- Threaded metal end for a cast epoxy post insulator at 10 kV; there is one in each end of the post.
- The post is 120 long, 48 across its end faces and 36 at its thinnest. Datum: the end face. The post seats on its resin, with the insert flush.
- One end screws onto an M10 stud, 16 long, whose root has a weld flange 11 across and 1 high. The other end takes an M10 bolt.
- Worst load: 2 kN sideways on the post's far end, which tips it about the rim of its seat.
- The resin is poured round the insert, and the thread must stay clean.
- Keep the field at buried edges low, and at least 30 of resin between the two inserts.
- 1,800 a year.

Tipping is what sizes this part. 2 kN at 120 gives 240 N m, and over the 22 or so from the axis to where the rim bears, the insert is pulled with 11 kN. Friction or a shallow groove is a poor answer to that, so I give it a real shoulder: a neck of 16, 10 long, and behind it a head of 22. The shoulder has 179 mm², so the resin bears about 60 MPa. Round the head 7 mm of resin remain at the post's thinnest.

It is turned from C360 brass, 40 long, which leaves 40 of resin between the two inserts. The blind hole is tapped 20.5 deep and drilled to 25, so no resin gets in. Its mouth is countersunk to 13.5; the stud's weld flange disappears in there and the post seats on its face.

The buried end is rounded to 3, because that is the edge facing the other insert.

With a smooth round head, only the resin's bond would keep the insert from turning when the M10 bolt is tightened or the post is unscrewed from its stud. So the head has a straight knurl of pitch 1, 15 long, midway along it: 69 grooves, 0.4 deep. The resin in them has 830 mm² to be sheared, and 50 N m, about the full torque of an 8.8 bolt, loads that with 5.5 MPa. The knurl is rolled on a band turned to 21.7, so that its crests come up to 22, level with the head; shoulder and rounded end stay plain.

The model, in build123d:

```python
"""Anchor insert."""

import math
from build123d import *

INSERTS = {10: (18, 20.5, 25), 8: (16, 18, 22)}  # thread: outside, tapped depth, drilled depth
INSERT_EDGE = 0.5
ANCHOR_L, ANCHOR_HEAD, ANCHOR_NECK, ANCHOR_NECK_L, ANCHOR_R = 40, 22, 16, 10, 3
ANCHOR_MOUTH = 1.75  # this countersink clears the stud's flange
KNURL_PITCH, KNURL_L, KNURL_DEPTH = 1, 15, 0.4  # straight, midway along the head; it keeps the insert from turning
THREAD_PITCH = {4: 0.7, 5: 0.8, 6: 1, 8: 1.25, 10: 1.5, 12: 1.75, 16: 2}
DRILL_ANGLE = 118
HANGING = (Align.CENTER, Align.CENTER, Align.MAX)


def tap_drill(d):
    return round(d - THREAD_PITCH[d], 1)


def drill_point(d):
    """The height of a twist drill's cone."""
    return d / 2 / math.tan(math.radians(DRILL_ANGLE / 2))


def anchor_body():
    """The HV posts' insert: a knurled head behind a neck; its face lies on z = 0."""
    grooves, past = round(math.pi * ANCHOR_HEAD / KNURL_PITCH), 0.05  # the cuts reach so far past the crests
    with BuildPart() as part:
        with Locations((0, 0, -ANCHOR_NECK_L)):
            Cylinder(ANCHOR_HEAD / 2, ANCHOR_L - ANCHOR_NECK_L, align=HANGING)
        fillet(part.edges().sort_by(Axis.Z)[0], ANCHOR_R)
        chamfer(part.edges().sort_by(Axis.Z)[-1], INSERT_EDGE)
        Cylinder(ANCHOR_NECK / 2, ANCHOR_NECK_L, align=HANGING)
        chamfer(part.edges().sort_by(Axis.Z)[-1], INSERT_EDGE)
        with BuildSketch(Plane.XY.offset(-(ANCHOR_NECK_L + ANCHOR_L) / 2)), PolarLocations(ANCHOR_HEAD / 2, grooves):
            Polygon((-KNURL_DEPTH, 0), (past, -KNURL_DEPTH - past), (past, KNURL_DEPTH + past), align=None)
        extrude(amount=KNURL_L / 2, both=True, mode=Mode.SUBTRACT)
    return part.part


body = anchor_body()
thread = 10
mouth = ANCHOR_MOUTH

_, tapped, drilled = INSERTS[thread]
core = tap_drill(thread)
with BuildPart() as part:
    add(body)
    CounterSinkHole(thread / 2, thread / 2 + mouth, tapped, counter_sink_angle=90)
    with BuildSketch(Plane.XZ):
        Polygon((0, 0), (0, -drilled - drill_point(core)), (core / 2, -drilled), (core / 2, 0), align=None)
    revolve(axis=Axis.Z, mode=Mode.SUBTRACT)

result = part.part
```
